This gear takes the drive out of a toy robot's gearbox, down through the open floor to the running gear. It sits on a steel hexagon shaft, 2.5 mm across flats, which turns at 33.5 rpm. Positions along the shaft are from the body's centre plane.

The round hub of the gear before it ends at 6.6 mm, 0.2 mm beyond the fixed bearing in which it turns. A coupler, pressed on the same shaft, has its face at 17.8 mm. Your gear must keep those two apart and carry torque without a screw. Its mate is an acetal gear of 14 teeth, module 1, shift +0.2, lying from 7.5 to 11.1 mm at 22.1 mm centres; it must turn at 72 rpm. Two fixed tubes beside the gear leave a radius of 16.2 mm.

A stalled motor gives at most 105 mN m on the shaft. We need 100,000 a year, as cheap as possible.

Turning the 14-tooth mate at 72 rpm from 33.5 takes 30 teeth. With a shift of -0.2 the tips reach a radius of 15.8 mm, inside the 16.2 mm allowed. At stall the teeth carry 105 / 15 = 7 N over a 3.6 mm face, which is light for module 1. The mate is acetal, so this gear is injection moulded in PA6.

The hexagon bore is 2.42 mm across flats, so it presses onto the shaft and needs no screw. It grips over about 4 mm only. Beyond that a 5.6 mm sleeve with a clear round bore runs on to the coupler's face. The hub's other end butts on the gear before it, so the piece is also the spacer.

A solid disc would cool slowly and sink. Both faces are cored to a 1.2 mm middle web with six holes.

The part in CadQuery (millimetres):

```python
"""Drive gear. z runs along the shaft toward the coupler; z = 0 is the near face of the teeth, 7.5 mm from the body's centre plane."""

import math
import cadquery as cq

WALL = 1.2
RIB_DRAFT = 0.5  # deep ribs, bores and cores
PLAY = 0.2  # on the diameter of what turns
GRIP = 0.08  # on the diameter of what is plugged
COARSE = 1
COARSE_SHIFT = 0.2
BACKLASH = 0.12
DRIVE_TEETH = 30
COARSE_X, COARSE_W = 7.5, 3.6
SHAFT_AF = 2.5
SHAFT_CLEAR = 3.6
SHAFT_HUB = 5.6
BEARING_END = 6.4
COUPLER_X = 17.8


def polar(radius, angle):
    return (radius * math.cos(math.radians(angle)), radius * math.sin(math.radians(angle)))


def cone(d, z0, z1, angle):
    """A drafted round on the axis, d across at z0."""
    height = abs(z1 - z0)
    end_radius = d / 2 - height * math.tan(math.radians(angle))
    return cq.Workplane(obj=cq.Solid.makeCone(d / 2, end_radius, height, cq.Vector(0, 0, z0), cq.Vector(0, 0, z1 - z0)))


def teeth(count, module, shift):
    """Involute teeth of 20 degrees, the first on +x."""
    pitch = module * count / 2
    base, root, tip = pitch * math.cos(math.radians(20)), pitch + module * (shift - 1.25), pitch + module * (shift + 1)
    involute = lambda r: math.tan(math.acos(base / r)) - math.acos(base / r)
    thick = module * (math.pi / 2 + 2 * shift * math.tan(math.radians(20)) - BACKLASH)
    half = lambda r: math.degrees(thick / (2 * pitch) + involute(pitch) - involute(max(r, base)))
    foot = max(root, base)
    middle = (foot + tip) / 2

    outline = cq.Workplane("XY").moveTo(*polar(root, -half(root)))
    for k in range(count):
        a = 360 / count * k
        if k:
            outline = outline.lineTo(*polar(root, a - half(root)))
        if foot > root:
            outline = outline.lineTo(*polar(foot, a - half(foot)))
        outline = (
            outline.threePointArc(polar(middle, a - half(middle)), polar(tip, a - half(tip)))
            .lineTo(*polar(tip, a + half(tip)))
            .threePointArc(polar(middle, a + half(middle)), polar(foot, a + half(foot)))
        )
        if foot > root:
            outline = outline.lineTo(*polar(root, a + half(root)))
    return outline.close()


across = SHAFT_AF - GRIP
hub, rim = across + 3.4, COARSE * (DRIVE_TEETH / 2 - 2.8)
hub_from = BEARING_END + PLAY - COARSE_X
core = (COARSE_W - WALL) / 2
end = COUPLER_X - COARSE_X

# cored from both sides to a middle web with six holes
gear = (
    teeth(DRIVE_TEETH, COARSE, -COARSE_SHIFT)
    .extrude(COARSE_W)
    .cut(cone(2 * rim, 0, core, 10))
    .cut(cone(2 * rim, COARSE_W, COARSE_W - core, 10))
)
web_holes = (
    cq.Workplane("XY")
    .polarArray((rim + hub / 2) / 2, 0, 360, 6)
    .circle((rim - hub / 2) * 0.3)
    .extrude(COARSE_W)
)
gear = (
    gear.cut(web_holes)
    .union(cone(hub, COARSE_W / 2, hub_from, RIB_DRAFT))
    .union(cone(hub, COARSE_W / 2, COARSE_W, RIB_DRAFT))
)

# hexagon bore, with a lead-in
hexagon = (
    cq.Workplane("XY", origin=(0, 0, hub_from))
    .polygon(6, 2 * across / math.sqrt(3))
    .extrude(COARSE_W - hub_from)
)
gear = gear.cut(cone(across * 1.22, hub_from, hub_from + across * 0.13, 45)).cut(hexagon)

gear = (
    gear.union(cone(SHAFT_HUB, COARSE_W, end, RIB_DRAFT))  # it is pressed on until this sleeve meets the coupler
    .cut(cone(SHAFT_CLEAR - PLAY, COARSE_W, end, -RIB_DRAFT))
    .cut(cone(SHAFT_CLEAR - PLAY, COARSE_W, COARSE_W - 0.6, 45))
)

result = gear
```
